A rack server hangs on its slide rails by studs on its side walls. Design the stud. Heights are from the wall's outer face.
- Wall: 1.2 mm galvanised steel. Boards and shelves pass close inside, so nothing may stand proud there.
- Rail member: 1.2 mm sheet with keyholes, 7.4 mm at the entry and 4.3 mm in the slot. It must slide on and off by hand.
- Screw and rivet heads up to 0.9 mm high stand on the wall behind the rail.
- The rack post is 7.5 mm from the wall, and the rail's outer members need part of that.
- Load: the loaded server weighs 430 N. At worst four studs carry it, about 110 N each, across the stud.
- Dry indoor air.
- 60,000 a year.

The keyhole sets the diameters. A 4 mm neck has 0.3 mm of play in the slot, and a 6.8 mm head passes the 7.4 mm entry yet overlaps the slot by 1.25 mm a side. The gap under the head is 2.2 mm: 0.9 for the screw and rivet heads, 1.2 for the rail and 0.1 of play. With a 1 mm head the stud stands out 3.2 mm.

At 60,000 a year it is cold-headed from soft C10C steel and zinc-plated. A 3 mm tail goes through the wall and is staked into a countersink, so the inside stays flush, while the neck's shoulder seats on the outside.

The tail is the weakest section. With the rail against the head, 110 N acts 1.6 mm out: 176 Nmm / 2.65 mm³ = 66 MPa, which this steel carries easily.

CAD program (CadQuery, mm):

```python
"""Rail stud. Spool stud, staked into a countersink in sheet of thickness t; with a tail, its blank."""

import cadquery as cq

THICK = 1.2
STUD_NECK, STUD_HEAD, STUD_GAP, STUD_TAIL, STUD_SINK = 4, 6.8, 2.2, 3, 4.2


def turned(*points):
    """A solid of revolution about z through (radius, z)."""
    return cq.Workplane("XZ").polyline(points).close().revolve(360, (0, 0), (0, 1))


t = THICK
tail = 0

neck, head, shank, sink = STUD_NECK / 2, STUD_HEAD / 2, STUD_TAIL / 2, STUD_SINK / 2 - 0.05
end = [(shank, -t - tail), (0, -t - tail)] if tail else [(shank, sink - shank - t), (sink, -t), (0, -t)]

result = turned((0, STUD_GAP + 1), (head, STUD_GAP + 1), (head, STUD_GAP), (neck, STUD_GAP), (neck, 0), (shank, 0), *end)
```
